When a drone's folding arm is raised, this piece stops it and anchors the thumb screw that locks it. Datum: x outward from the hinge pivot, z = 0 at the underside of the upper deck, 30.5 mm above the pivot.

- It spans two cheeks whose inner faces are at y = ±16. Each offers an M2.5 screw at x = −18 that reaches in 5 mm, and a 2 mm dowel at x = −25.5 that stands in 2.5 mm, both at z = −2.5.
- The raised arm ends in a flat face 28 mm wide, at x = −7.1 at deck height and leaning 4°, top inboard. It pushes inboard with 377 N, which should reach the deck directly. The deck is 1.6 mm thick and may be slotted.
- An M4 thumb screw enters from above at x = −24 and pulls with 500 N.
- Motor leads pass beneath.
- 6,000 a year; weight counts.

The stop face and the M4 thread set the piece: a 5 mm block of 6061-T6, milled, since the thread is worked at every fold and needs metal. Five millimetres gives seven turns of M4.

The front face is cut at 4° so that it meets the arm flat. On a contact of at most 28 × 4.5 mm, above the rounded lower edge, 377 N is about 3 MPa. A rib round the back and sides rises 1.6 mm into a slot in the deck and lies flush with its top. It hands the push to the deck, so that the small side screws are not the only path. The slot leaves it 0.1 mm all round, while in round 2.1 mm holes the 2 mm dowels would have only 0.05 mm and stop the piece first. The dowel holes are therefore 2.5 mm long along x, which gives the dowels 0.25 mm each way and lets the rib bear first. The side screws, which have 0.2 mm each way in the cheeks, must then stay loose until the deck is on, and be tightened with the piece pushed inboard against its slot; tightened sooner, they could hold the rib out of line with the slot or clear of its edge. Its top edge is chamfered to find the slot.

Metal stays where screws and thrust need it. Behind the thumb screw the block is thinned from below to 1.8 mm, and four windows lighten the rest. The dowel holes are 2.1 mm high, for an easy fit when the cheeks are stacked.

On sharp lower edges, the motor leads that rub there could wear through and short. The lower edges of the front face, the step, the back and the windows are therefore rounded to 0.5 mm.

The model, in CadQuery:

```python
"""Lock bridge. z = 0 lies against the top plate. The raised arm's lift bears on the front face, and the rib hands it on to the plate's slot."""

import math
import cadquery as cq

SCREW = 2.5
TAP_DRILL, DRILL_PAST = 2.05, 1
DRAFT = 1
LEAD_IN = 0.3
PIN_L = 5
PIN_CLEAR = 2.1
PLATE_T, GAP = 1.6, 34
PIVOT_UP = 3.5
CHEEK_SPAN = 32
CHEEK_TOP = GAP - PIVOT_UP
CHEEK_CORNER = 1.3
BRIDGE_PIN_X = -25.5
BRIDGE_PIN_SLOT = 2.5  # length of the pins' holes along x, so that the rib bears before the pins do
BRIDGE_T, BRIDGE_SCREW_X, BRIDGE_THREAD = 5, -18, 6
BRIDGE_BACK = [(-35.5, CHEEK_SPAN / 2, 3), (-44, 6, 4)]
BRIDGE_STEP_X, BRIDGE_WEB = -28.5, 1.8  # thinned from below behind the thumb screw
LOWER_ROUND = 0.5  # spares the motor leads that pass beneath
BRIDGE_WINDOWS = [[(-20.5, 4), (-20.5, 12.8), (-32.8, 11.5), (-39, 4)], [(-9.5, 1.2), (-9.5, 14), (-15.5, 14), (-15.5, 1.2)]]
KEY_RIB = [*BRIDGE_BACK[::-1], (-23.5, CHEEK_SPAN / 2, 1.3), (-23.5, 13.2, 1.3), (-33.3, 12, 2), (-39.5, 4.5, 2)]
LOCK_X = -24
LOCK_D = 4
DIHEDRAL = 3  # the raised arm's tilt
ROOT_BOSS_R = 5
FAR = 200


def prism(corners, height, radius=0):
    """A polygon of (x, y) or (x, y, radius) corners, extruded from z = 0."""
    body = cq.Workplane("XY").polyline([c[:2] for c in corners]).close().extrude(height)
    for x, y, *own in corners:
        if r := own[0] if own else radius:
            body = body.edges(cq.selectors.NearestToPointSelector((x, y, height / 2))).fillet(r)
    return body


def flip_y(corners):
    return [(x, -y, *rest) for x, y, *rest in corners]


def whole_y(half):
    return half + flip_y([c for c in half if c[1]])[::-1]


def tapped_hole(depth):
    """An M2.5 hole that runs from z = 0 down."""
    point = TAP_DRILL / 2 / math.tan(math.radians(59))
    return (
        cq.Workplane("XZ")
        .polyline([(0, 0), (SCREW / 2, 0), (SCREW / 2, -depth), (TAP_DRILL / 2, -depth), (TAP_DRILL / 2, -depth - DRILL_PAST), (0, -depth - DRILL_PAST - point)])
        .close()
        .revolve(360, (0, 0, 0), (0, 1, 0))
    )


def thrust_face(z):
    """Where the end of a raised arm root lies, at a height z above the bridge's top."""
    tilt = math.radians(DIHEDRAL)
    return -ROOT_BOSS_R * math.cos(tilt) - (CHEEK_TOP + z + ROOT_BOSS_R * math.sin(tilt)) * math.tan(math.radians(DIHEDRAL + DRAFT))


def rear_web():
    """The thin part behind the step, built apart so that its rounded lower edges end on the step's face."""
    web = prism(whole_y([(0, CHEEK_SPAN / 2), *BRIDGE_BACK]), -BRIDGE_WEB)
    for corners in (BRIDGE_WINDOWS[0], flip_y(BRIDGE_WINDOWS[0])):
        web = web.cut(prism(corners, -BRIDGE_WEB, CHEEK_CORNER))
    web = web.faces("<Z").edges().fillet(LOWER_ROUND)
    front = cq.Workplane("XY").box(FAR, FAR, FAR, centered=(False, True, True)).translate((BRIDGE_STEP_X, 0, 0))
    return web.cut(front)


# The thick part, from the step to the thrust face
bridge = (
    cq.Workplane("XZ")
    .polyline([(BRIDGE_STEP_X, 0), (BRIDGE_STEP_X, -BRIDGE_T), (thrust_face(-BRIDGE_T), -BRIDGE_T), (thrust_face(0), 0)])
    .close()
    .extrude(CHEEK_SPAN / 2, both=True)
)
for corners in BRIDGE_WINDOWS + [flip_y(w) for w in BRIDGE_WINDOWS]:
    bridge = bridge.cut(prism(corners, -BRIDGE_T, CHEEK_CORNER))
# All lower edges but the two that lie against the cheeks
bridge = (
    bridge.faces("<Z")
    .edges()
    .filter(lambda e: abs(e.Center().y) < CHEEK_SPAN / 2 - LEAD_IN)
    .fillet(LOWER_ROUND)
)
bridge = bridge.union(rear_web())

rib = prism(whole_y(KEY_RIB), PLATE_T).faces(">Z").edges().chamfer(LEAD_IN)
bridge = bridge.union(rib)

bridge = (
    bridge.copyWorkplane(cq.Workplane("XY"))
    .pushPoints([(LOCK_X, 0)])
    .cskHole(LOCK_D, LOCK_D + 2 * LEAD_IN, 90)
)
for side in (1, -1):
    screw = (
        tapped_hole(BRIDGE_THREAD)
        .rotate((0, 0, 0), (1, 0, 0), -90 * side)
        .translate((BRIDGE_SCREW_X, side * CHEEK_SPAN / 2, -BRIDGE_T / 2))
    )
    pin = (
        cq.Workplane("XZ", origin=(BRIDGE_PIN_X, side * CHEEK_SPAN / 2, -BRIDGE_T / 2))
        .slot2D(BRIDGE_PIN_SLOT, PIN_CLEAR)
        .extrude(side * PIN_L)
    )
    bridge = bridge.cut(screw).cut(pin)

result = bridge
```
